Background: a hydraulic cylinder with 400 mm of stroke moves one leg of a motion platform. This part carries its force from piston to yoke. Yearly need: 120.

Positions along the axis, cylinder closed, from the barrel's rear end:

- -30 to 0: a round nut, M18 x 1.5.
- 0 to 80: the piston, 20 mm bore, to be sealed on this part.
- 80 to 110: a cushion sleeve, 20 mm bore, clamped with the piston. The nut clamps both with 40 kN.
- Up to 591: the gland, whose seals run on 28 mm.
- 604.5 to 612.5: a swivel bearing, 25 mm bore, bonded on up to a 25 x 1.2 circlip.
- From 614: the yoke, threaded M20 x 1.5. Two M6 screws lock it at 639.

Loads: 20 kN push, and up to 40 kN when the leg is locked as it closes and its relief valve keeps the oil under 315 bar, with 1,315 mm between the leg's pivots at full stroke; 10 kN pull, and up to 32 kN when the front cushion stops a runaway. Seals must slide on undamaged, and a spanner must hold the part.

Push is a matter of buckling. Taken as a bare 28 mm rod over 1,315 mm, it bears 36 kN: enough for 20, too little for 40. But at full stroke the barrel, 50 mm outside and 40 mm inside, stiffens the leg's lower 636 mm, up to the piston's top. Its I is 181,000 mm⁴, the rod's 30,200. With k = √(P/EI) for each part, the leg buckles when tan(636 k₁)/k₁ + tan(679 k₂)/k₂ = 0, which is at 54 kN. So it bears the 40 too. The 32 kN pull stays below the nut's 40 kN, so the piston never works loose. That clamping gives 207 MPa at the thread's 15.7 mm relief, and tempered 42CrMo4 bears it with ease.

The 673 mm rod is turned at its ends. The running length is induction-hardened, ground and hard-chromed, so that grit doesn't score it and cut the seals.

Below the 28 mm shoulder, a 19.96 mm seat with an O-ring groove takes sleeve and piston.

Above the running length a ground cone, 20 degrees from the axis, leads down to a 25 mm neck. The gland's seals pass over the neck and widen on the cone without being cut. The neck holds bearing and circlip, and has two flats, 22 mm apart, where no seal runs. They run 0.2 mm into the circlip's groove and leave 70% of its wall: enough, as the circlip only stops the bearing until its bond has set.

Beyond the M20 thread a plain 17 mm nose takes the lock screws, so they don't bruise the thread.

CAD program (CadQuery, mm):

```python
"""Piston rod, with its piston end down. The barrel's rear end lies at z = 86 when the cylinder is closed."""

import cadquery as cq

SIDES = (-1, 1)
SWIVEL_BORE = 25
CIRCLIP_T = 1.2  # ring thickness
CIRCLIP_GROOVE = 23.9  # groove diameter
CIRCLIP_SLOT = 1.3  # groove width
STROKE = 400
ROD_D = 28
HEAD_L = 54
REAR_Z = 42
FRONT_Z = 556
SOCKET = 10
REAR_TOP, FRONT_TOP = REAR_Z + HEAD_L, FRONT_Z + HEAD_L
BARREL_Z, BARREL_TOP = REAR_TOP - SOCKET, FRONT_Z + SOCKET
BARREL_L = BARREL_TOP - BARREL_Z
GROOVE_DEEP = 1.95
GROOVE_W = 3.4
PISTON_L = BARREL_L - STROKE
PISTON_BORE = 20
CUSHION_L = 30
PISTON_THREAD = 18
GLAND_L = 67
ARM_T = 9
ARM_GAP = 0.5
SWIVEL_BOND = 0.03
YOKE_Z = 700
ROD_THREAD, ROD_THREAD_L, ROD_NOSE_D, ROD_NOSE_L = 20, 21, 17, 8  # the yoke's two lock screws bear on the nose
ROD_Z, ROD_SHOULDER = BARREL_Z - CUSHION_L, BARREL_Z + PISTON_L + CUSHION_L
ROD_NECK, ROD_NOSE, ROD_TOP = YOKE_Z - ARM_T - ARM_GAP, YOKE_Z + ROD_THREAD_L, YOKE_Z + ROD_THREAD_L + ROD_NOSE_L
ROD_LEAD_Z, ROD_LEAD_L = FRONT_TOP + GLAND_L - 1, 4  # a ground cone, 20 degrees from the axis and 3 on the diameter, leads the seals on; the spanner flats lie on the neck beyond it
ROD_AF, ROD_FLAT_Z, ROD_FLAT_L, ROD_RING_Z, RELIEF_W = 22, ROD_LEAD_Z + ROD_LEAD_L + 0.5, 9, 150, 3


def half_section(points):
    """The sketch of a turned piece, from (diameter, z) corners."""
    return cq.Workplane("XZ").polyline([(d / 2, z) for d, z in points]).close()


def groove(d, root, z, width):
    """The corners of a groove, for a section that runs toward +z."""
    return [(d, z), (root, z), (root, z + width), (d, z + width)]


ROD_SEAT_D, ROD_RUN_D, ROD_NECK_D = PISTON_BORE - 0.04, ROD_D - 0.07, SWIVEL_BORE - SWIVEL_BOND  # f7; the running length once it is chromed; f7
ROD_SECTION = [(0, ROD_Z), (PISTON_THREAD - 2, ROD_Z), (PISTON_THREAD, ROD_Z + 1), *groove(PISTON_THREAD, PISTON_THREAD - 2.3, BARREL_Z + 2 - RELIEF_W, RELIEF_W)[:3],
               (PISTON_THREAD, BARREL_Z + 2), (ROD_SEAT_D, BARREL_Z + 4), *groove(ROD_SEAT_D, PISTON_BORE - 2 * GROOVE_DEEP, ROD_RING_Z, GROOVE_W),
               (ROD_SEAT_D, ROD_SHOULDER), (ROD_RUN_D, ROD_SHOULDER), (ROD_RUN_D, ROD_LEAD_Z), (ROD_NECK_D, ROD_LEAD_Z + ROD_LEAD_L),
               *groove(ROD_NECK_D, CIRCLIP_GROOVE, ROD_NECK - CIRCLIP_T, CIRCLIP_SLOT), (ROD_NECK_D, YOKE_Z - 1), (ROD_NECK_D - 0.6, YOKE_Z),
               *groove(ROD_THREAD, ROD_THREAD - 2.3, YOKE_Z, RELIEF_W)[1:], (ROD_THREAD, ROD_NOSE - 1.5), (ROD_NOSE_D, ROD_NOSE), (ROD_NOSE_D, ROD_TOP - 0.5), (ROD_NOSE_D - 1, ROD_TOP), (0, ROD_TOP)]

rod = half_section(ROD_SECTION).revolve(360, (0, 0), (0, 1))

# spanner flats
flats = (
    cq.Workplane("XY", origin=(0, 0, ROD_FLAT_Z))
    .pushPoints([(s * (ROD_AF + ROD_D) / 2, 0) for s in SIDES])
    .rect(ROD_D, ROD_D)
    .extrude(ROD_FLAT_L)
)

result = rod.cut(flats)
```
